Background: a small cast aluminium handwheel has a revolving grip. This part holds the grip on the wheel and lets it spin in the hand.

Requirements, measured from the wheel's front face:

1. The wheel offers an M8 hole, tapped through its 14 mm rim. Nothing may stand out at the back.
2. The grip is an aluminium sleeve, 56 mm long, with a 12.2 mm bore and an 18 mm outer end. It must turn freely and stay on.
3. The hand pushes sideways with 60 N, in the worst case at the grip's outer end.
4. It must be fitted from the grip's end with a common tool, and must not catch the palm.
5. Indoor workshop, bare hands.
6. Quantity: 300 a year.

The grip must stay free however hard the part is tightened, so I make a shoulder screw. Its 12 mm shank seats on the rim and is 56.4 mm long, which leaves the 56 mm grip 0.4 mm of end play. In the 12.2 mm bore it has 0.2 mm of play.

The M8 end is 13.5 mm long and stays inside the 14 mm rim. A 6.2 mm relief, 2.5 mm long, lets the thread finish clear of the shoulder, so the shank sits flat. That relief is the weakest section. With 60 N at the grip's end, 59 mm from the relief's far end, bending is 60 × 59 = 3,540 N·mm over a section modulus of 23.4 mm³, or 151 MPa, even if the shoulder gave no support. Free-cutting steel carries that and turns quickly from bar.

The head is 15 mm across, smaller than the grip's end, and chamfered 1.2 mm for the palm. A 2 mm slot takes a screwdriver. Zinc plating keeps off rust, and thread locker stops it from unwinding.

CAD program (build123d, mm):

```python
"""Handle pin."""

from build123d import *

GRIP_LENGTH = 56
HANDLE_PIN = 12
HANDLE_THREAD = 13.5
PIN_HEAD, PIN_HEAD_T, PIN_SLOT = 15, 4, 2
HANDLE_RELIEF, PIN_RELIEF_D = 2.5, 6.2
BELOW = (Align.CENTER, Align.CENTER, Align.MAX)


def half_section(*corners):
    """The half section of a round piece about z. Corners are (diameter, z), or (diameter, z, chamfer)."""
    spots, points = [Vector(c[0] / 2, c[1]) for c in corners], []
    for k, (corner, spot) in enumerate(zip(corners, spots)):
        if len(corner) == 3:
            points += [spot + (other - spot).normalized() * corner[2] for other in (spots[k - 1], spots[(k + 1) % len(spots)])]
        else:
            points.append(spot)
    with BuildSketch(Plane.XZ) as section:
        Polygon(*points, align=None)
    return section.sketch


PIN_NECK = GRIP_LENGTH + 0.4

top = PIN_NECK + PIN_HEAD_T
with BuildPart() as pin:
    revolve(half_section((0, -HANDLE_THREAD), (8, -HANDLE_THREAD, 0.9), (8, -HANDLE_RELIEF), (PIN_RELIEF_D, -HANDLE_RELIEF), (PIN_RELIEF_D, 0), (HANDLE_PIN, 0), (HANDLE_PIN, PIN_NECK), (PIN_HEAD, PIN_NECK), (PIN_HEAD, top, 1.2), (0, top)), Axis.Z)
    with Locations((0, 0, top)):
        Box(PIN_HEAD, PIN_SLOT, PIN_SLOT, align=BELOW, mode=Mode.SUBTRACT)

result = pin.part
```
